Please close the underside of a small servo, 20,000 a year. Take the centre of the joint with the aluminium case above as datum. The joint is 65.8 × 30 mm, and the case has a recess inside its rim, 64.2 × 28.4 and 1.5 deep. Up to 9 mm is free below.

Four screws come from below at (±29.4, ±11.5) into 4.7 mm channels of the case. They are 2.5 mm thick; their heads, 4.7 across and 2 high, bear 2.3 mm below the joint and mustn't stand proud. A circuit board, 25.2 wide, runs from x −29.3 to 23.3 with its underside 0.7 mm below the joint. Its two −x corners are cut out round the screws, to x −26.4 and y ±8.5. Support it at the −x end only: at the other end it hangs on the motor and must not be clamped. Solder tails reach 1 mm under it. A rubber lead sleeve, 5.5 wide and squeezed to 5.2 in the case's notch, stands on our rim at −x. Assemblers shouldn't have to look which way round it goes.

Being able to fit either way round shapes this cover: everything on it is symmetrical, end to end. It is moulded in PA6-GF30, parted at the joint, 4.5 mm deep with a 1.5 mm floor.

Each corner is stepped up 2.2 mm from the underside, so the 2 mm screw heads stay 0.2 mm inside. Within, the steps become pads 0.7 mm below the joint. The board's −x end lies on two of them. The other two begin at x 23.9, 0.6 mm beyond the board, so tightening the screws can't press it against the motor.

A lip, 64 × 28.2 mm and 1.3 high, enters the case's recess with 0.1 mm a side. It is notched at both ends: one notch passes the lead sleeve, the other is covered by the case wall. Tubes 4.5 mm across surround the screws and stand 4.5 mm above the joint. The channels begin above the 1.5 mm recess, so the tubes enter them by 3 mm. They have at least 0.12 mm a side there, so it is the lip that locates the cover.

The part in build123d (millimetres):

```python
"""Bottom cover. Z = 0 is its underside; the joint with the case is at Z = 4.5."""

from build123d import *

LENGTH = 65.8
WIDTH = 30
CASE_Z = 4.5
CORNER_R = 1.2
INSIDE_R = 0.5
DRAFT = 0.6
WALL = 1.6
LEAD_IN = 0.3
PLAY = 0.1  # a side, between the lip and the case's recess
CASE_SCREW_X = 29.4
CASE_SCREW_Y = 11.5
CASE_SCREW_D = 2.5
CASE_SCREWS = [(i * CASE_SCREW_X, j * CASE_SCREW_Y) for i in (-1, 1) for j in (-1, 1)]
SCREW_PLAY = 0.3
CASE_WALL = 2
CASE_LIP = 0.8
REBATE_R = 1.6
LIP_T = 1.2
LIP_H = 1.3
SPIGOT_D, SPIGOT_L = 4.5, 4.5
FOOT_R, CORNER_STEP, CORNER_STEP_R, CORNER_STEP_Z = 1.1, 7.4, 3, 2.2
BOTTOM_FLOOR = 1.5
BOARD_Z = CORNER_STEP_Z + WALL
NOTCH_W, NOTCH_H = 5.2, 4
ON_BASE = (Align.CENTER, Align.CENTER, Align.MIN)


def above(z):
    return Plane.XY.offset(z)


def outline(z, inset=0, r=CORNER_R):
    """The case's plan at a level, drawn in by inset."""
    with BuildSketch(above(z)) as plan:
        RectangleRounded(LENGTH - 2 * inset, WIDTH - 2 * inset, r)
    return plan.sketch


def discs(z, d, places):
    with BuildSketch(above(z)) as plan:
        with Locations(*places):
            Circle(d / 2)
    return plan.sketch


def tapered(plan, height, angle=DRAFT):
    """A prism on a level sketch, up or down, whose sides lean in by the mould's draft."""
    with BuildPart() as prism:
        for face in plan.faces():
            with BuildPart() as one:
                extrude(face, amount=abs(height), dir=(0, 0, height))
                sides = [f for f in one.faces() if f.bounding_box().size.Z > abs(height) / 2]
                draft(sides, Plane(face.center(), z_dir=(0, 0, height)), angle)
    return prism.part


def nosed(plan, height, angle=0):
    """A lip or spigot on a level sketch, with a lead-in at its free end."""
    with BuildPart() as part:
        if angle:
            add(tapered(plan, height, angle))
        else:
            extrude(plan, amount=height)
        chamfer(part.edges().group_by(Axis.Z)[-1 if height > 0 else 0], LEAD_IN)
    return part.part


def bore(d, z0, z1, places=((0, 0),), lead=LEAD_IN):
    """What a round hole takes away, from its mouth at z0, with a lead-in, to z1."""
    way = 1 if z1 > z0 else -1
    with BuildPart() as plug:
        with BuildSketch(Plane.XZ):
            Polygon((0, z0), (d / 2 + lead, z0), (d / 2, z0 + way * lead), (d / 2, z1), (0, z1), align=None)
        revolve(axis=Axis.Z)
    with BuildPart() as plugs:
        with Locations(*places):
            add(plug.part)
    return plugs.part


def corner_steps(z, grow=0):
    with BuildSketch(above(z)) as steps:
        with GridLocations(LENGTH, WIDTH, 2, 2):
            RectangleRounded(2 * (CORNER_STEP + grow), 2 * (CORNER_STEP + grow), CORNER_STEP_R + grow)
    return steps.sketch


lip_top = CASE_Z + LIP_H
with BuildPart() as room:
    add(tapered(outline(lip_top, CASE_LIP + PLAY + LIP_T), BOTTOM_FLOOR - lip_top))
    extrude(corner_steps(0, WALL), amount=BOARD_Z, mode=Mode.SUBTRACT)  # the board's lead end lies on two of these pads
    fillet(room.edges().group_by(Axis.Z)[0], INSIDE_R)
with BuildPart() as cover:
    add(tapered(outline(CASE_Z), -CASE_Z))
    fillet(cover.edges().group_by(Axis.Z)[0], FOOT_R)
    extrude(corner_steps(0), amount=CORNER_STEP_Z, mode=Mode.SUBTRACT)
    add(nosed(outline(CASE_Z, CASE_LIP + PLAY, REBATE_R), LIP_H))
    add(room.part, mode=Mode.SUBTRACT)
    # The lip is notched for the grommet at both ends, so that the cover fits either way round
    with Locations((-LENGTH / 2, 0, CASE_Z), (LENGTH / 2, 0, CASE_Z)):
        Box(4 * CASE_WALL, NOTCH_W, NOTCH_H, align=ON_BASE, mode=Mode.SUBTRACT)
    # Screw tubes, which enter the case's channels
    add(nosed(discs(BOARD_Z, SPIGOT_D, CASE_SCREWS), CASE_Z + SPIGOT_L - BOARD_Z, DRAFT))
    add(bore(CASE_SCREW_D + SCREW_PLAY, CORNER_STEP_Z, CASE_Z + SPIGOT_L, CASE_SCREWS), mode=Mode.SUBTRACT)

result = cover.part
```
